Mast rollers take the load in one direction only. Sideways, something else must slide on the channel's steel web, and that is this part: one on the end of each roller, eight a truck, 2,400 a year.

Datum: the roller's outer end face. The web is 6.5 mm away, and about 0.5 mm of play should remain. The roller's inner ring has a 35 mm bore and stands still; its turning outer ring begins at 56 mm diameter. The roller's stub ends between 3 and 5.5 mm inside the bore, depending on shims, and has an M8 thread in its middle. The part must also keep the inner ring on the stub.

Side force reaches 2.5 kN, at sliding speeds below 0.1 m/s, with a little grease and warehouse dust. It is a wearing part.

It slides on steel with poor lubrication, so I turn it from phosphor bronze bar. Plastic would slide as well, but the same piece has to clamp the bearing's ring under an M8 screw, and plastic would creep there.

The disc is 6 mm thick, which leaves the 0.5 mm of play. Its 48 mm diameter bears on the still inner ring and keeps 4 mm away from the turning one. A 34.8 mm spigot, 2.5 mm long, centres it in the bore; with the stub at least 3 mm inside, it never bottoms before the ring is clamped.

The countersunk screw's head lies 1.5 mm below the face, and that is the wear allowance. The sliding ring between 18 and 46 mm has about 1,400 mm2, so 2.5 kN makes 1.8 MPa. A 1 mm chamfer keeps its rim from digging into the web.

The part in CadQuery (millimetres):

```python
"""Thrust pad. Holds the roller on its stub and takes the side thrust on the channel's web"""

import cadquery as cq

CLEAR = {3: 3.4, 5: 5.5, 6: 6.6, 8: 9, 10: 11, 12: 13.5}  # clearance holes by thread; a hole at a thread's own size is tapped
STUB_D = 35
PAD_D, PAD_T, PAD_SPIGOT, PAD_WEAR = 48, 6, 2.5, 1.5


def half_section(*points):
    """The sketch of a turned piece: (diameter, height) round its half section."""
    return cq.Workplane("XZ").polyline([(d / 2, z) for d, z in points]).close()


def turned(*points):
    return half_section(*points).revolve(360, (0, 0, 0), (0, 1, 0))


spigot, head = STUB_D - 0.2, 2 * CLEAR[8]

result = turned(
    (CLEAR[8], -PAD_SPIGOT),
    (spigot, -PAD_SPIGOT),
    (spigot, 0),
    (PAD_D, 0),
    (PAD_D, PAD_T - 1),
    (PAD_D - 2, PAD_T),
    (head, PAD_T),
    (head, PAD_T - PAD_WEAR),
    (CLEAR[8], 0),
)
```
